Between the body and the left wing of a camera drone is a short fixed stub, and this piece closes the rear of its underside once the upper shell is bonded on, 200 times a year. Measured from the nose tip (x right, z aft, chord plane y = 0), the opening runs from x −72 to −186 and from z 568 to the trailing edge at z 646 to 686; the outside follows a Bézier curve with points at 0, 0, 10, 30, 60 and 100 % of the chord and depths of 0, 2.9, 3.4, 3.3, 4.2 and 0 %, plus 0.7 mm at the trailing edge, with chords of 433 and 415 mm. Ribs at x −97 and −184 and a strap behind the front seam stand 1.2 mm inside that surface, the air presses with about 6 N, and the aircraft lands on stubble in light rain.

Six newtons ask for little strength. Shape and toughness decide: the panel has to continue the wing's curve and survive stubble. Polycarbonate sheet, vacuum-formed, gives both from one simple tool.

The ribs stand 1.2 mm inside the surface, so the wall is 1.1 mm and the rest is glue. The panel stops 0.5 mm short of the opening at the front and on the body side, which lets it slip in from below after the upper shell and leaves a seam to fill. At the trailing edge the sheet wraps round towards the chord plane, where it meets the upper shell.

There are no holes or ribs of its own. The two ribs and the strap behind it support it, and screws would only add leaks to a piece that never comes off.

CAD program (build123d, mm):

```python
"""Left stub panel."""

from functools import cache
from math import comb, cos, hypot, pi, radians, sin, tan
from build123d import *

RIGHT, LEFT, TOP, BELLY = 1, -1, 1, -1
CUT = Mode.SUBTRACT
TIP_X, ROOT_X = 1400, 186
APEX_Z, TIP_Z = 175, 900
CENTRE_CHORD, TIP_CHORD = 445, 220
SWEEP = (TIP_Z - APEX_Z) / TIP_X
AIRFOIL = {TOP: (0, 3.5, 9.5, 11.9, 4.6, 0), BELLY: (0, 2.9, 3.4, 3.3, 4.2, 0)}  # control heights in % of the chord
EDGE_HALF = 0.7  # half the trailing edge
SKIN, SHELL = 0.8, 1.1
HATCH_SEAM = 0.5
SKIRT, DRAFT, OVERRUN = 8, tan(radians(5)), 1.002  # the forming tools run on past the chord plane and the trailing edge
STUB_EDGE = (0.9991, 0.9)  # the stubs' tools end short of it, and the sheet wraps round
POD = [(202, 60, 60, 60, 2, 2, 0, 0), (228, 60, 60, 60, 2, 2, 0, 0), (290, 59, 68, 62, 2.5, 2.3, 24, 14), (400, 59, 76, 64.5, 3, 2.8, 34, 16),
       (480, 59, 77, 64.5, 3, 2.8, 34, 16), (560, 59, 76, 60, 3, 2.8, 22, 11), (650, 57, 74, 48, 3, 2.8, 0, 0), (735, 53, 69, 41.5, 3, 3, 0, 0),
       (810, 47, 59, 35.7, 3, 3, 0, 0), (885, 39, 45, 30, 2.4, 2.8, 0, 0), (942, 28.5, 38, 20, 2.3, 2.6, 0, 0), (996, 28.5, 38, 20, 2.3, 2.6, 0, 0)]
POD_Z = (POD[0][0], POD[-1][0])
RECESS_Z, RECESS_Y, RECESS_R = (229, 430), -19, 3
STUB_SEAM_X, STUB_SEAM_Z = 72, 568
GLUE = 0.08


def chord(x):
    return CENTRE_CHORD + (TIP_CHORD - CENTRE_CHORD) * abs(x) / TIP_X


def chord_z(x, part):
    return APEX_Z + SWEEP * abs(x) + part * chord(x)


def airfoil_poles(x, side, depth, land=SKIN):
    """Control points of one face of the wing at x, depth under the outside."""
    nose, tail = chord_z(x, 0) + depth * hypot(1, SWEEP), chord_z(x, 1)
    return [Vector(x, side * (h * chord(x) / 100 + EDGE_HALF * k / 5 - (0, *[depth] * 4, min(depth, land))[k]), nose + (tail - nose) * k * (k - 1) / 20) for k, h in enumerate(AIRFOIL[side])]


def skirted(curve, side, skirt=SKIRT):
    """Half a section, closed by a drafted skirt beyond the chord plane."""
    a, b = curve @ 0, curve @ 1
    lean = Vector(b.X - a.X, 0, b.Z - a.Z).normalized() * skirt * DRAFT
    corners = [b, Vector(b.X, -side * skirt, b.Z) + lean, Vector(a.X, -side * skirt, a.Z) - lean, a]
    return Wire([curve, *(Edge.make_line(p, q) for p, q in zip(corners, corners[1:]))])


def run_on(poles, t):
    """The same curve, drawn only as far as t, short of its end or past it."""
    return [sum((p * comb(n, k) * t**k * (1 - t) ** (n - k) for k, p in enumerate(poles[:n + 1])), Vector()) for n in range(len(poles))]


@cache
def wing_body(x0, x1, side, depth=0.0, overrun=OVERRUN, land=SKIN):
    return Solid.make_loft([skirted(Edge.make_bezier(*run_on(airfoil_poles(x, side, depth, land), overrun if depth else 1)), side) for x in (x0, x1)], ruled=True)


def pod_row(z):
    """The pod's sizes at z, on curves through its rows that never overshoot them."""
    k = max(0, min(len(POD) - 2, sum(row[0] <= z for row in POD) - 1))
    rates = [[(v - u) / (b[0] - a[0]) for u, v in zip(a, b)] for a, b in zip(POD, POD[1:])]
    slopes = [rates[0], *([2 * p * q / (p + q) if p * q > 0 else 0 for p, q in zip(a, b)] for a, b in zip(rates, rates[1:])), rates[-1]]
    h = POD[k + 1][0] - POD[k][0]
    t = (z - POD[k][0]) / h
    return [(1 + 2 * t) * (1 - t) ** 2 * a + t * (1 - t) ** 2 * h * p + t * t * (3 - 2 * t) * b + t * t * (t - 1) * h * q for a, b, p, q in zip(POD[k], POD[k + 1], slopes[k], slopes[k + 1])]


def pod_curve(z, side, depth=0.0):
    """The top or the belly of the pod across z, from right to left."""
    _, half, *sizes = pod_row(z)
    high, full, blend = sizes[side == BELLY::2]
    foot = blend * (0.42 if side == TOP else 0.5) - 0.5

    def spot(turn):
        reach = (abs(cos(turn)) ** full + abs(sin(turn)) ** full) ** (-1 / full)
        rise = reach * sin(turn)
        return Vector((half + blend * (1 - rise) ** 5) * reach * cos(turn), side * (foot + (high - foot) * rise), z)

    turns = [k * pi / 20 for k in range(21)]
    ways = [(spot(t + 0.001) - spot(t - 0.001)) / 0.002 for t in turns]
    points = [spot(t) + Vector(-way.Y, way.X).normalized() * side * depth for t, way in zip(turns, ways)]
    return Edge.make_spline(points, [ways[0], ways[-1]], parameters=turns, scale=False)


@cache
def pod_body(side, depth=0.0):
    first, last = POD_Z[0] - 80, POD_Z[1] + 80
    return Solid.make_loft([skirted(pod_curve(first + (last - first) * k / 40, side, depth), side, SKIRT + 2) for k in range(41)])


def block(xs, ys, zs):
    return Solid.make_box(*(max(v) - min(v) for v in (xs, ys, zs)), Plane((min(xs), min(ys), min(zs))))


def plan(y):
    """A sketch plane whose two axes are x and z; its normal points to the belly."""
    return Plane.XZ.offset(-y)


def profile(x):
    """A sketch plane whose two axes are z and y; its normal points to the left."""
    return Plane.ZY.offset(-x)


@cache
def recess(depth=0.0):
    """What the camera recess takes out of the belly."""
    (z0, z1), y = (RECESS_Z[0] - depth, RECESS_Z[1] + depth), RECESS_Y + depth
    with BuildPart() as cutter:
        with BuildSketch(profile(0)) as side_view:
            Polygon((z0, y), (z0 - 60 * DRAFT, y - 60), (z1 + 60 * DRAFT, y - 60), (z1, y), align=None)
            fillet(side_view.vertices().group_by(Axis.Y)[-1], RECESS_R + depth)
        extrude(amount=100, both=True)
    return cutter.part


@cache
def centre_body(side, depth=0.0):
    """Pod and wing stubs as one solid, a little longer and wider than the shells."""
    pod = pod_body(side, depth)
    if side == BELLY:
        pod = (pod - recess(depth)).solid()
        pod = pod.fillet(RECESS_R - depth, pod.faces().sort_by(SortBy.AREA).filter_by(GeomType.BSPLINE)[-1].inner_wires()[0].edges())
    return (pod + [wing_body(hand * 54, hand * (ROOT_X + 6), side, depth, *STUB_EDGE) for hand in (RIGHT, LEFT)]).solid()


@cache
def centre_shell(side):
    return (centre_body(side) & block((-ROOT_X, ROOT_X), (side * GLUE, side * 100), (POD_Z[0] + GLUE, POD_Z[1] - GLUE))) - centre_body(side, SHELL)


def grown(area, by):
    return [(low - by, high + by) for low, high in area]


def upright(sketch, y0=-100, y1=100):
    """A plan drawn out from y0 to y1."""
    return Compound([Solid.extrude(plan(y0) * face, (0, y1 - y0, 0)) for face in sketch.faces()])


def lid(shell, area, ends=HATCH_SEAM):
    """The piece of a skin that fills one of its openings."""
    return shell & block(grown(area, -HATCH_SEAM)[0], (-100, 100), grown(area, -ends)[1])


def stub_panel_area(hand):
    return sorted((hand * STUB_SEAM_X, hand * (ROOT_X + 5))), (STUB_SEAM_Z, chord_z(ROOT_X, 1) + 5)


shell = lid(centre_shell(BELLY), stub_panel_area(LEFT))
keep = None
cuts = None
holes = ()

with BuildPart() as skin:
    add(shell)
    if keep:
        add(upright(keep), mode=Mode.INTERSECT)
    if cuts:
        add(upright(cuts), mode=CUT)
    if holes:
        add([place * Solid.make_cylinder(d / 2, 12, Plane.XY.offset(-8)) for place, d in holes], mode=CUT)

result = skin.part
```
